Eight 10 mm steel spokes carry 60 m of wound rod, and this part joins them to a fixed axle; 200 a year. Positions are along the axis from the coil's middle plane. The spokes' ends are centred on a 32 mm radius at 43.5 mm, and lean 20° toward the plane as they go out. Two 6004 bearings (42 mm outside) sit at 6 to 18 and 69 to 81, and a 42 x 7 mm seal at 84 to 91. A brake pad with a 13 mm face presses at 91, 28 mm off the axis, with up to 1.24 kN and 10 N m; its face grows by 1 mm a side for each millimetre it wears. At 0 a slip ring seats with a 41.9 mm pilot, 2 mm deep, and three M3 screws on a 51 mm circle. A sealed cap with a 60.1 mm bore slides over that end as far as 16 and is locked by three M4 set screws at 10.25. The reel works in rain.

Spokes have to be welded on and a brake pad has to rub on it, so the hub is turned from thick S235 tube, and the braked face, the bore and the cap's seat stay free of paint.

A 20° cone from 60 to 70 mm lies square to the spokes, so plain sawn ends sit flat on it. Its slant is 14.6 mm long, enough for a 10 mm spoke. At that radius 14 mm stays free between the spokes, which leaves room to weld.

Welding pulls the bore, so both bearing seats are bored to 41.99 mm afterwards, in one set-up. Circlip grooves of 44.5 mm lie outside the two bearings, and the far one passes the brake's thrust on. The braked face runs from 43 to 69 mm, just the width of a new pad. At 84 to 91 the seal would lie flush with it, and a pad worn by more than 1 mm would rub on the seal. So the seal is pressed in 1 mm deeper than the brief has it, at 83 to 90, where it still clears the circlip. The pad's rim over the bore doesn't wear, but sinks in as the rest does, and at 2 mm of wear it would meet the seal there too. The pad is therefore changed at 1.5 mm, with 0.5 mm still clear.

The 60 mm nose takes the cap. It has only 0.05 mm to spare a side, less than a coat of paint, so it is masked as far as 16 and greased instead. Its set screws bite in a groove 1 mm deep, so the metal they raise can't jam the cap when it is drawn off.

The model, in build123d:

```python
"""Hub."""

import math
from build123d import *

UP = (Align.CENTER, Align.CENTER, Align.MIN)


def sin(degrees):
    return math.sin(math.radians(degrees))


def cos(degrees):
    return math.cos(math.radians(degrees))


def tan(degrees):
    return math.tan(math.radians(degrees))


DISH = 20
CAGE_R = 332
CAGE_HALF = 49
WRAP_R = 39
ROOT_R = 32
SPOKE_L = (CAGE_R - WRAP_R * (1 + sin(DISH)) - ROOT_R) / cos(DISH)
ROOT_Y = WRAP_R * (1 - cos(DISH)) - CAGE_HALF + SPOKE_L * sin(DISH)
BEARING_OD = 42
BEARING_W = 12
NEAR_BEARING, FAR_BEARING = 6, 69
HUB_D = 70
HUB_L = 91
NOSE_D = 60
HUB_CONE = [(d, ROOT_Y + (d / 2 - ROOT_R) / tan(DISH)) for d in (NOSE_D, HUB_D)]  # square to the spokes
HUB_SKIN = [(NOSE_D - 1.4, 0), (NOSE_D, 2), *HUB_CONE, (HUB_D, HUB_L - 0.5), (HUB_D - 1, HUB_L)]
HUB_SEAT = BEARING_OD - 0.01  # bored once the spokes are welded on, to JS7, which is near M7 of the bearing, as the outer rings turn under the load
HUB_BORE = [(BEARING_OD + 1, 0), (HUB_SEAT, 0.5), (HUB_SEAT, HUB_L - 0.5), (BEARING_OD + 1, HUB_L)]  # the seal is pressed in to 1 mm below the braked face, clear of the worn pad
HUB_SCREW_GROOVE = (58, 8, 12.5)
BORE_CLIP_GROOVE = 44.5
BORE_CLIP_SLOT = 1.85
HUB_CLIP_GROOVES = [(BORE_CLIP_GROOVE, NEAR_BEARING - BORE_CLIP_SLOT, NEAR_BEARING), (BORE_CLIP_GROOVE, FAR_BEARING + BEARING_W, FAR_BEARING + BEARING_W + BORE_CLIP_SLOT)]
RING_PCD, RING_SCREWS, RING_THREAD_DEPTH = 51, 3, 8


def half_section(skin, bore=None, grooves=(), recesses=()):
    """Half of a turned piece's section, on the XZ plane: grooves are cut in the skin, recesses in the bore."""
    bore = bore or [(0, skin[0][1]), (0, skin[-1][1])]
    outside = max(d for d, _ in skin) + 2
    with BuildSketch(Plane.XZ) as section:
        with BuildLine():
            Polyline(*[(d / 2, z) for d, z in [*skin, *bore[::-1]]], close=True)
        make_face()
        for inner, outer, start, end in [*[(d, outside, a, b) for d, a, b in grooves], *[(0, d, a, b) for d, a, b in recesses]]:
            with Locations((inner / 2, start)):
                Rectangle((outer - inner) / 2, end - start, align=(Align.MIN, Align.MIN), mode=Mode.SUBTRACT)
    return section.sketch


with BuildPart() as hub:
    revolve(half_section(HUB_SKIN, HUB_BORE, [HUB_SCREW_GROOVE], HUB_CLIP_GROOVES), Axis.Z)
    with PolarLocations(RING_PCD / 2, RING_SCREWS):  # M3, for the slip ring
        Cylinder(1.5, RING_THREAD_DEPTH, align=UP, mode=Mode.SUBTRACT)
        Cylinder(1.25, RING_THREAD_DEPTH + 2, align=UP, mode=Mode.SUBTRACT)

result = hub.part
```
